- Steadies a hand-held massage head in its parking bay, and carries a plate above on which the head rests.
- Datum: the bay's front wall; the machine's middle; the line of the wall screws.
- Two M5 screws come back through the wall, 62 mm right and 4 mm left of the middle, and reach 13 mm past its face.
- Head: upright barrel, 48 mm across, axis 58 mm back and 52 mm right. Lifted out daily.
- The plate's two M5 screws come down 40 and 72 mm back, 14 mm left, through spacers whose lower ends are 19 mm up.
- Room: the housing ends 96 mm behind the wall; the floor is 79 mm below.
- Load: heads of about 3 kg and a careless hand, 100 N together, up to 88 mm back on the plate above.
- Oil and wipes. 200 a year.

A painted barrel slides in and out every day, so the cradle should be slippery and soft. Acetal is both, shrugs off oil, and holds a thread. At 200 a year it is milled from 25 mm plate.

A 49 mm hole leaves 0.5 mm round the barrel. The outline is 90 mm deep and 111 mm wide, with 7.5 mm of material behind the hole and 10.5 mm beside it. The two rear corners are rounded by 16 mm, because hands pass there.

The top is set by the spacers at 19 mm, so the plate reaches 6 mm below the wall screws. That low edge is the pivot under load: 100 N x 88 mm / 6 mm = 1,470 N, or about 730 N a screw. The screws fill 13 mm of threads 15 mm deep, which keeps the shear in the acetal to about 4 MPa. The two threads on top are 16 mm deep.

CAD program (CadQuery, mm):

```python
"""Cradle. x points forward, with the wall's face at x = -162; y points left from the machine's middle; z points up from the underside, 6 mm below the wall screws."""

import cadquery as cq

SPARE_BARREL_R = 24
BIN_FRONT = -162
SIDE_SCREWS = [(-138, 266), (-154, 654.5), (-150, 741)]
CRADLE_Z = 735
CRADLE_T = 25
SPARE_AT = (-220, -52)
SPACER_SPOTS = [(-234, 14), (-202, 14)]
METRIC = {5: (0.8, 5.5, 8.5, 4)}


def tapped(screw, thread):
    pitch = METRIC[screw][0]
    d = round(screw - pitch, 2)
    depth = thread + 3 * pitch
    lead = 0.3  # starts clear of a curved face
    return (
        cq.Workplane("XZ")
        .polyline([
            (0, lead),
            (screw / 2, lead),
            (screw / 2, -thread),
            (d / 2, -thread),
            (d / 2, -depth),
            (0, -depth - 0.3 * d),
        ])
        .close()
        .revolve(360, (0, 0), (0, 1))
    )


back, right = SPARE_AT[0] - 32, SPARE_AT[1] - 35
thickness = CRADLE_T

part = (
    cq.Workplane("XY")
    .box(BIN_FRONT - back, 24 - right, thickness, centered=False)
    .translate((back, right, 0))
)
part = part.edges("|Z and >X").fillet(3)
part = part.edges("|Z and <X").fillet(16)
part = part.cut(
    cq.Workplane("XY").center(*SPARE_AT).circle(SPARE_BARREL_R + 0.5).extrude(thickness)
)

for x, y in SPACER_SPOTS:
    part = part.cut(tapped(5, 16).translate((x, y, CRADLE_T)))

screw_z = SIDE_SCREWS[2][1] - CRADLE_Z
for y in (-62, 4):
    hole = tapped(5, 15).rotate((0, 0, 0), (0, 1, 0), 90)
    part = part.cut(hole.translate((BIN_FRONT, y, screw_z)))

result = part
```
